A pool skimmer's plastic basket has slots far too coarse for dust, and a liner must hold back everything above 0.25 mm while 1 kg of wet leaves lies on it and the water flows out through floor and aft wall. Measured from the foot of the basket's inner aft wall, the floor's slots reach from 16 to 204 mm forward and 99.5 mm to each side of the middle; the floor is flat up to 210 mm forward and 101 mm to each side. The aft wall leans back by 1 degree, has slots up to 80 mm above the floor and within 93 mm of the middle, and meets the floor in a 7 mm radius. It is rinsed by hand all season in chlorinated water, and 20,000 are needed a year.

One strip covers floor and aft wall, because a joint in the corner would be where dirt collects and leaks. It is polyester mesh with 187.5 micrometre openings, 0.5 mm thick, cut on a steel-rule die and set hot over a form, so that it lies in the 7 mm corner without pushing itself out.

It is 201.2 mm wide, runs 208 mm forward and climbs 86 mm up the wall. That stays on the flat of the floor and leaves rims for the adhesive: 4 mm at the front and 6 mm at the top. At the sides only 1.1 mm remains beyond the slots' round ends, so the bond there relies on the lands between the slots, and the strip has to be placed with care.

The slotted plastic behind it carries the leaves.

The part in CadQuery (millimetres):

```python
"""Filter mesh, as it lies in the basket.

x runs across from the middle, y forward, z up. The foot of the basket's inner aft wall lies at y = -90, z = 6.
"""

import math
import cadquery as cq

THIN = 2
DRAFT = 1
LEDGE_Z = (1, 4)
BASKET_Y = (-92, 156)
BASKET_Z = (LEDGE_Z[1], 100)
BASKET_R = 9
MESH_T, MESH_X, MESH_FORE, MESH_TOP = 0.5, 100.6, 118, 92  # 187.5 micrometre polyester


def slope(degrees):
    return math.tan(math.radians(degrees))


def mesh_bend():
    """The mesh follows the basket's floor, its aft corner and its aft wall: the corner's centre and inner radius."""
    r = BASKET_R - THIN
    return BASKET_Y[0] + THIN + r * slope(45 - DRAFT / 2), BASKET_Z[0] + THIN + r, r - MESH_T


y, z, r = mesh_bend()
on = lambda radius, a: (y + radius * math.cos(math.radians(a)), z + radius * math.sin(math.radians(a)))
up = lambda p: (p[0] - (MESH_TOP - z) * math.sin(math.radians(DRAFT)), p[1] + (MESH_TOP - z) * math.cos(math.radians(DRAFT)))
outer, inner = ([on(radius, a) for a in (180 + DRAFT, 225, 270)] for radius in (r + MESH_T, r))

result = (
    cq.Workplane("YZ")
    .moveTo(*outer[0])
    .threePointArc(outer[1], outer[2])
    .lineTo(MESH_FORE, z - r - MESH_T)
    .lineTo(MESH_FORE, z - r)
    .lineTo(*inner[2])
    .threePointArc(inner[1], inner[0])
    .lineTo(*up(inner[0]))
    .lineTo(*up(outer[0]))
    .close()
    .extrude(MESH_X, both=True)
)
```
